A round cable chain ends at a robot's tool and needs a holder there that can be taken off without removing the tool. The tool's body is 63 mm across and free for clamping from 13 to 31 mm behind the flange's face. A separate half collar closes round the other side; its two M4 × 16 screws, 84 mm apart, pass through 9.5 mm lugs, with 1 mm left between the halves.

The chain's bracket needs a flat face, 9 mm beside a line through the tool's axis, with two M4 threads 85 and 137 mm out from that axis. The chain pulls with about 10 N in any direction, 21 mm off that face. Every gram counts against the robot's payload. 2,000 a year.

The pull is small and weight counts, so the piece is acetal, which also leaves no marks on the aluminium body. All of its outline lies in one plane: it is milled from 15 mm sheet, which fits the 18 mm band, and then drilled and tapped. A laser would leave so thick an edge tapered, at the bore and at the bracket's face, and burning acetal gives off formaldehyde. The cutter's radius stays in the two corners between lugs and ring, where nothing bears.

The half ring has a 63 mm bore and a 7.5 mm wall. An arm 18 mm wide reaches 145 mm from the axis, just past the outer bracket screw, and its side is the flat face 9 mm off the line. Fillets of 10 mm ease it into the ring. At 10 N the bending stress there is about 1 MPa.

The lugs are tapped M4 right through, so the other half's screws need no nuts. To stop the collar turning under 10 N at 115 mm, each screw needs only some 46 N at a friction of 0.2.

CAD program (build123d, mm):

```python
"""Collar with arm: the half of the collar round the tool's body that carries the arm for the chain's end.

z is the tool's axis and x runs along the arm. z = 0 is the collar's rear face, 29 mm behind the flange's face, and z points toward the flange."""

from typing import NamedTuple
from build123d import *

TOOL_D = 63
CLAMP_D = 78
CLAMP_T = 15
CLAMP_ARM = 18
CLAMP_REACH = 145
CLAMP_SLIT, CLAMP_LUG, CLAMP_SCREWS, TOOL_BRACKET_X = 1, 10, 84, 111
BRACKET_W = 42
X = Vector(1, 0, 0)
Y = Vector(0, 1, 0)
PITCH = {2: 0.4, 2.5: 0.45, 3: 0.5, 4: 0.7, 5: 0.8, 6: 1, 8: 1.25}


class Holes(NamedTuple):
    """Like holes. places: (mouth, way into the piece). thread: its depth, if d is a thread's size."""
    places: list
    d: float
    depth: float
    thread: float = 0
    sink: float = 0  # countersink's diameter
    counter: tuple = ()  # counterbore's diameter and depth
    reamed: bool = False
    fine: float = 0  # pitch of a fine thread

    @property
    def core(self):
        """The drill's diameter."""
        if not self.thread:
            return round(self.d - 0.2, 1) if self.reamed else self.d
        size = self.d - (self.fine or PITCH[self.d])
        return round(size + 0.001, 2 if size < 3 else 1)

    @property
    def drilled(self):
        return self.depth + 0.6 * self.reamed


def point_in(frame, point):
    return (frame * Pos(point)).position


def way_in(frame, way):
    return point_in(frame, way) - frame.position


def moved(frame, places):
    return [(point_in(frame, at), way_in(frame, way)) for at, way in places]


def tapped(places, size, depth, **more):
    """Threads, drilled three pitches deeper than they are cut."""
    return Holes(places, size, depth + 3 * (more.get("fine") or PITCH[size]), depth, **more)


def outline(corners, plane=Plane.XZ):
    """A closed sketch through corners; a third number is that corner's radius."""
    with BuildSketch(plane) as sketch:
        Polygon(*[c[:2] for c in corners], align=None)
        for c in corners:
            if len(c) > 2:
                fillet(sketch.vertices().sort_by_distance((c[0], c[1], 0))[0], c[2])
    return sketch.sketch


def turned(corners):
    """A half section of (radius, z), revolved about z."""
    with BuildPart() as body:
        revolve(outline(corners), Axis.Z)
    return body.part


def drill(*patterns):
    """Cuts the holes out of the part that is being built."""
    for h in patterns:
        r = h.d / 2
        if h.counter:
            mouth = [(h.counter[0] / 2, -0.2), (h.counter[0] / 2, h.counter[1]), (r, h.counter[1])]
        elif h.sink:
            mouth = [(h.sink / 2 + 0.2, -0.2), (r, h.sink / 2 - r)]
        else:
            mouth = [(r, -0.2)]
        full = h.thread or h.depth + 0.5 * h.reamed
        floor = [(r, full), (h.core / 2, full), (h.core / 2, h.drilled)] if h.core < h.d else [(r, full)]
        tool = turned([(0, -0.2), *mouth, *floor, (0, h.drilled)])
        add([Plane(at, z_dir=way).location * tool.solid() for at, way in h.places], mode=Mode.SUBTRACT, clean=False)


def bracket_holes():
    """Of a round chain's end bracket, whose z is the chain's axis and whose foot looks toward -y."""
    return Holes([(Vector(side * (BRACKET_W / 2 + 5), 4 - BRACKET_W / 2, 0), -Y) for side in (-1, 1)], 4.5, 5)


TOOL_BRACKET = Pos(TOOL_BRACKET_X, (CLAMP_ARM + BRACKET_W) / 2, CLAMP_T / 2)


def clamp_holes(with_arm):
    places = [(Vector(CLAMP_LUG, side * CLAMP_SCREWS / 2, CLAMP_T / 2), -X) for side in (-1, 1)]
    if not with_arm:
        return [Holes(places, 4.5, CLAMP_LUG)]
    bracket = [(at + way * 4, way) for at, way in moved(TOOL_BRACKET, bracket_holes().places)]
    return [tapped(places + bracket, 4, CLAMP_LUG + 1.5)]


with_arm = True

with BuildPart() as half:
    with BuildSketch() as plan:
        Circle(CLAMP_D / 2)
        RectangleRounded(2 * CLAMP_LUG, CLAMP_SCREWS + 10, 1.5)
        if with_arm:
            Rectangle(CLAMP_REACH, CLAMP_ARM, align=(Align.MIN, Align.CENTER))
            fillet(plan.vertices().filter_by_position(Axis.X, CLAMP_D / 2 - 5, CLAMP_D / 2), 10)
        Circle(TOOL_D / 2, mode=Mode.SUBTRACT)
        split(bisect_by=Plane.YZ.offset(CLAMP_SLIT / 2))
    extrude(amount=CLAMP_T)
    drill(*clamp_holes(with_arm))

result = half.part
```
